- The half of a track pod's frame that faces the car. Datum: hub axis and pod mid-plane; x along the car, y up, inboard positive.
- It rocks on an 11.4 mm journal inboard of 18.5 mm.
- Five 3 mm wheel pins cross the mid-plane at (±55, -17.5), (±27.5, -42.5) and (0, -42.5). Their wheels, 20.5 mm across, fill 4.4 to 18.8 mm.
- A 50 mm sprocket turns on the hub axis, 10 mm to each side.
- The outer half has hollow posts at (±34, -15), 8.1 mm square inside. In each a boss with a 2.1 mm pilot ends 12.5 mm beyond the mid-plane.
- A lug on the axle, 9.4 to 12.6 mm from the hub axis and 11 high, reaches in to 18.5 mm and must stop the pod at 15 degrees each way. It lies at +x on one side of the car, -x on the other.
- A fall puts 85 N on this half. 400,000 a year.

The frame has to reach past the wheels, so it has two levels. A boat-shaped carrier lies between the twin wheels, 4.2 mm deep at the pins, and carries them in 3.26 mm bores. Two 11 mm square posts rise from it to a 1.8 mm bracket at 20.2 mm, clear of the wheels' caps, and two arms run from there to the hub's bearing.

In a fall each arm takes 42.5 N. At the edge of the 40 mm hub disc it is 8.8 mm deep, so it sees about 30 MPa, which damp nylon bears. The slot for the lug lies behind the arm's whole depth, so the rim outside it has to carry the arm, and this sets the disc's size. A 33 mm disc would leave a rim only 2.65 mm wide. Reckoned likewise, as an arm held at the hub alone, that rim would see roughly 100 MPa, about twice what damp nylon bears. The 40 mm disc leaves 6.1 mm outside the slots, and about 25 MPa. The carrier keeps the posts from turning and so takes some of this off, but how much is not worked out.

Two arc slots in the disc take the lug and end the rocking at 15 degrees. With one on each side, the same moulding serves left and right.

From each post a sleeve runs 12.5 mm into the outer half and locates it. The screw's head sits deep inside, 2 mm from the sleeve's end, so a screw only 8 mm long joins the halves.

CAD program (build123d, mm):

```python
"""Inner pod frame."""

import math
from build123d import *

DRAFT = 1  # degrees, on walls
FINE = 0.7  # degrees, on ribs, bosses and bores
PLAY = 0.2  # diametral play of a moulded bearing, and of pegs that go in several at once
CLEAR = 2.9
WELL = 5.5
WHEEL_PIN = 3
IDLER = (55, -17.5)
ROLLER = (27.5, -42.5)
WHEELS = [(-IDLER[0], IDLER[1]), (-ROLLER[0], ROLLER[1]), (0, ROLLER[1]), ROLLER, IDLER]
CARRIER_Z = 4.2  # half the width of the carrier between the twin wheels
POST, POST_W = (34, -15), 11
BRACKET_Z, BRACKET_T, DISC_D = 20.2, 1.8, 40  # the disc's rim outside the stop slots carries the arms
POST_SPIGOT_D, POST_SPIGOT_Z = 7.6, 12.5
INNER_JOURNAL = 11.4
JOURNAL_Z = 18.5
ROCK = 15  # degrees each way
STOP_IN, STOP_OUT, STOP_HALF = 9.4, 12.6, 5.5  # the lug that keeps a pod from flipping: from the hub, and half its height


def polar(radius, degrees, at=(0, 0)):
    return at[0] + radius * math.cos(math.radians(degrees)), at[1] + radius * math.sin(math.radians(degrees))


def lean(height, draft=DRAFT):
    """How far a drafted wall moves over a height."""
    return abs(height) * math.tan(math.radians(draft))


def outline(points, radius=0):
    """A sketch through the points, its corners rounded; a third number gives a corner its own radius."""
    if sum(a[0] * b[1] - a[1] * b[0] for a, b in zip(points, [*points[1:], points[0]])) < 0:
        points = points[::-1]
    corners, edges = [], []
    for before, here, after in zip([points[-1], *points], points, [*points[1:], points[0]]):
        p, r = Vector(*here[:2]), here[2] if len(here) > 2 else radius
        u, v = (Vector(*before[:2]) - p).normalized(), (Vector(*after[:2]) - p).normalized()
        half = math.radians(u.get_angle(v)) / 2
        reach = r / math.tan(half)
        corners.append((p + u * reach, p + (u + v).normalized() * (r / math.sin(half) - r), p + v * reach) if r else (p,))
    for corner, following in zip(corners, [*corners[1:], corners[0]]):
        if len(corner) == 3:
            edges.append(Edge.make_three_point_arc(*corner))
        if (following[0] - corner[-1]).length > 1e-6:
            edges.append(Edge.make_line(corner[-1], following[0]))
    return Face(Wire(edges))


def shrunk(points, by):
    """The run of points moved inward, with corner radii to match."""
    turn = math.copysign(1, sum(a[0] * b[1] - a[1] * b[0] for a, b in zip(points, [*points[1:], points[0]])))
    moved = []
    for before, here, after in zip([points[-1], *points], points, [*points[1:], points[0]]):
        p = Vector(*here[:2])
        u, v = (p - Vector(*before[:2])).normalized(), (Vector(*after[:2]) - p).normalized()
        q = p + Vector(-u.Y - v.Y, u.X + v.X) * (turn * by / (1 + u.dot(v)))
        convex = math.copysign(1, u.cross(v).Z * turn)
        moved.append((q.X, q.Y, *[max(r - by * convex, 0.5) if r else 0 for r in here[2:]]))
    return moved


def rect(x0, x1, y0, y1, radius=0, inset=0):
    (x0, x1), (y0, y1) = sorted((x0, x1)), sorted((y0, y1))
    x0, x1, y0, y1 = x0 + inset, x1 - inset, y0 + inset, y1 - inset
    return outline([(x0, y0), (x1, y0), (x1, y1), (x0, y1)], max(radius - inset, 0.6) if radius else 0)


def disc(d, at=(0, 0)):
    return Face(Wire.make_circle(d / 2, Plane((at[0], at[1], 0))))


def drawn(sketch, z0, z1, draft=DRAFT, edge=0):
    """The sketch drawn from z0 to z1, narrowing by the draft; edge rounds its far end."""
    solid = Solid.extrude_taper(sketch, (0, 0, abs(z1 - z0)), draft) if draft else Solid.extrude(sketch, (0, 0, abs(z1 - z0)))
    if edge:
        solid = solid.fillet(edge, solid.faces().sort_by(Axis.Z)[-1].edges())
    return (solid if z1 > z0 else solid.mirror(Plane.XY)).translate((0, 0, z0))


def sideways(sketch, y0, y1):
    """A sketch in (x, z) drawn straight from y0 to y1."""
    return Solid.extrude(Plane.XZ.offset(-y0) * sketch, (0, y1 - y0, 0))


def lengthways(sketch, x0, x1):
    """A sketch in (y, z) drawn straight from x0 to x1."""
    return Solid.extrude(Plane.YZ.offset(x0) * sketch, (x1 - x0, 0, 0))


def rod(start, end, d, tip=None):
    """A cylinder, or a cone that ends at diameter tip."""
    way = Vector(end) - Vector(start)
    plane = Plane(start, z_dir=way)
    return Solid.make_cone(d / 2, tip / 2, way.length, plane) if tip else Solid.make_cylinder(d / 2, way.length, plane)


def peg(start, end, d, draft=FINE):
    return rod(start, end, d, d - 2 * lean((Vector(end) - Vector(start)).length, draft))


def cut(tools):
    add(tools, mode=Mode.SUBTRACT)


def pad(sketch, z0, z1, draft=DRAFT, edge=0):
    add(drawn(sketch, z0, z1, draft, edge))


def pocket(sketch, z0, z1, draft=DRAFT, edge=0):
    cut(drawn(sketch, z0, z1, draft, edge))


def posts(points, d, z0, z1, draft=FINE):
    """Round pins at the points, from z0 to z1."""
    return [peg((x, y, z0), (x, y, z1), d, draft) if draft else rod((x, y, z0), (x, y, z1), d) for x, y in points]


def carrier_line():
    """The boat-shaped carrier of the five wheel pins."""
    half = [(14, -28, 2), (POST[0] - 2, -19.5, 0), (POST[0] - 2, POST[1] + 5, 0), (46, POST[1] + 5, 3), (IDLER[0] + 7.5, IDLER[1] + 0.5, 4.5), (ROLLER[0] + 2.5, ROLLER[1] - 5.5, 5)]
    return [*half, *[(-x, y, r) for x, y, r in reversed(half)]]


def bracket_line(out=0):
    """The two sloping arms from the hub disc to the posts."""
    x, low, high = POST[0] - POST_W / 2 + 0.6, POST[1] - 4.5, POST[1] + 3.6
    return outline(shrunk([(-x, low), (-10, -8.5), (10, -8.5), (x, low), (x, high), (12, 2.5), (-12, 2.5), (-x, high)], -out))


def post_body(side):
    """A square post; its face toward the hub leans the other way, so that the core draws it."""
    (x0, x1), (y0, y1) = ((middle - POST_W / 2, middle + POST_W / 2) for middle in POST)
    top = BRACKET_Z + BRACKET_T + 0.5
    k = lean(top, FINE)
    front = outline([(side * x, z) for x, z in ((x0, 0), (x1, 0), (x1 - k, top), (x0 - k, top))])
    return (sideways(front, y0 - 1, y1 + 1) & lengthways(outline([(y0, 0), (y1, 0), (y1 - k, top), (y0 + k, top)]), -50, 50)).solid()


def pod_frame(journal):
    """What the two halves of a pod's frame share: carrier, posts, bracket and the bearing of the hub."""
    top = BRACKET_Z + BRACKET_T
    pad(outline(carrier_line()), 0, CARRIER_Z - 0.6)
    hollow = drawn(outline(shrunk(carrier_line(), 1.4)), 0, CARRIER_Z - 2.1).cut(*[drawn(rect(s * 27, s * 41, -23, -8), -1, 5, 0) for s in (-1, 1)])
    cut(hollow)
    rim = (outline(carrier_line()) - outline(shrunk(carrier_line(), 1.4))) & rect(-26, 26, -31, POST[1])  # along the carrier's upper edge
    pad(rim.face(), CARRIER_Z - 1, CARRIER_Z + 0.8, 0)
    add(posts(WHEELS, 6.2, CARRIER_Z - 1.5, 0) + posts(WHEELS, 6.2, CARRIER_Z - 1.5, CARRIER_Z) + [post_body(s) for s in (-1, 1)])
    add([drawn(bracket_line(), BRACKET_Z, top, 0), drawn(disc(DISC_D), BRACKET_Z, top + 0.8, 0, 0.5), drawn(disc(journal + 7), top, JOURNAL_Z + 0.3)])
    cut(posts(WHEELS, WHEEL_PIN + PLAY + 0.06, 0, CARRIER_Z) + [peg((0, 0, JOURNAL_Z), (0, 0, top + 1), journal + PLAY + 0.1)])


POSTS = [(s * POST[0], POST[1]) for s in (-1, 1)]


def stop_slot():
    """The arc in which the lug rides; its ends lie flat on the lug."""
    inner, outer, half = STOP_IN - 0.3, math.hypot(STOP_OUT, STOP_HALF) + 0.1, STOP_HALF + 0.05
    arcs = [[polar(r, s * (ROCK + math.degrees(math.asin(half / r)))) for s in (-1, 0, 1)] for r in (inner, outer)]
    return Face(Wire([*[Edge.make_three_point_arc(*points) for points in arcs], *[Edge.make_line(arcs[0][k], arcs[1][k]) for k in (0, 2)]]))


def post_wells():
    return posts(POSTS, WELL + 0.5, BRACKET_Z + BRACKET_T + 0.5, 2 - POST_SPIGOT_Z)


top = BRACKET_Z + BRACKET_T
with BuildPart() as frame:
    pod_frame(INNER_JOURNAL)
    pocket(disc(DISC_D - 2), top + 1, top, 0)
    cut([Rot(0, 0, turn) * drawn(stop_slot(), JOURNAL_Z, top + 1, 0) for turn in (0, 180)])
    add(posts(POSTS, POST_SPIGOT_D + 0.3, 0, -POST_SPIGOT_Z))
    cut(post_wells() + posts(POSTS, CLEAR, 0, -POST_SPIGOT_Z - 1, 0))

result = frame.part
```
